A camera housing is aimed by hand on top of a bracket. This part lets it pan and tilt, and holds it where it is set. Datum: the centre of the bracket cup's top face.

- Cup: bore 20 mm in diameter, 28 mm deep. An M6 screw from below draws this part down, and an M5 screw presses on it from the side, 8 mm below the face.
- Pan stop: a groove in the face, 5 mm wide and 5 mm deep, follows the bore's edge through 100° each way.
- Housing: a lug 10 mm thick with a 6.2 mm cross hole and a rounded tip of 10 mm radius about that hole. An M6 bolt clamps it.
- Tilt: 35° up and down.
- The housing's weight gives up to 3 N·m about the cross hole.
- Outdoors. One a year.

Panning wants a round stem and tilting wants a fork, so the part is turned from 6061-T6 and its upper end milled.

The stem is 19.9 mm in diameter and 26 mm long, which leaves 2 mm below it in the cup, so the M6 screw pulls the 28 mm shoulder firmly onto the face. A 3 mm hole, 3 mm below the shoulder, takes a pin that stands 2 mm out of the stem and runs in the groove.

Above, two ears 6 mm thick stand 10.04 mm apart. They need to bend only 0.02 mm each to grip the lug. At a friction of 0.2 and a 7 mm mean radius, holding 3 N·m takes 3 / (2 × 0.2 × 0.007) = 1,070 N, easy for an M6 bolt. The cross hole is 13 mm up, so the lug's tip clears the fork's floor by 1 mm.

The part in CadQuery (millimetres):

```python
"""Swivel post."""

import cadquery as cq

CROSS_PIN_D = 3
STEM_D, STEM_L, POST_D, POST_W, TILT_H, TILT_R, LUG_T = 20, 26, 28, 22, 13, 10, 10
STEM_THREAD = (6, 15)
LUG_PLAY = 0.04
TILT_HOLE = 6.2
SHORT_PIN_L = 8
PAN_STOP_Z = -3
PAN_STOP_R = 12

POST_PROFILE = [(0, -STEM_L), (STEM_D / 2 - 0.55, -STEM_L), (STEM_D / 2 - 0.05, 0.5 - STEM_L), (STEM_D / 2 - 0.05, 0), (POST_D / 2, 0), (POST_D / 2, TILT_H + TILT_R), (0, TILT_H + TILT_R)]
POST_BASE = 2

post = cq.Workplane("XZ").polyline(POST_PROFILE).close().revolve(360, (0, 0, 0), (0, 1, 0))

# everything above the base and outside the round-topped lugs
lug_surround = (
    cq.Workplane("YZ")
    .moveTo(-POST_D, POST_BASE)
    .lineTo(-TILT_R, POST_BASE)
    .lineTo(-TILT_R, TILT_H)
    .threePointArc((0, TILT_H + TILT_R), (TILT_R, TILT_H))
    .lineTo(TILT_R, POST_BASE)
    .lineTo(POST_D, POST_BASE)
    .lineTo(POST_D, POST_BASE + 2 * POST_D)
    .lineTo(-POST_D, POST_BASE + 2 * POST_D)
    .close()
    .extrude(POST_D, both=True)
)
post = post.cut(lug_surround)

# the slot between the lugs, and their flat outer sides
side_w = POST_D - POST_W / 2
side_x = (POST_D + POST_W / 2) / 2
slot = cq.Workplane("XY", origin=(0, 0, POST_BASE)).rect(LUG_T + LUG_PLAY, 2 * POST_D).extrude(POST_D)
sides = (
    cq.Workplane("XY", origin=(0, 0, POST_BASE))
    .pushPoints([(side_x, 0), (-side_x, 0)])
    .rect(side_w, 2 * POST_D)
    .extrude(POST_D)
)
post = post.cut(slot).cut(sides)

# tilt hole, stem thread and pan stop pin
tilt_hole = cq.Workplane("YZ", origin=(0, 0, TILT_H)).circle(TILT_HOLE / 2).extrude(POST_D, both=True)
thread_d, thread_l = STEM_THREAD
stem_thread = cq.Workplane("XY", origin=(0, 0, -STEM_L)).circle(thread_d / 2).extrude(thread_l)
pan_stop = cq.Workplane("XZ", origin=(0, PAN_STOP_R, PAN_STOP_Z)).circle(CROSS_PIN_D / 2).extrude(SHORT_PIN_L)

result = post.cut(tilt_hole).cut(stem_thread).cut(pan_stop)
```
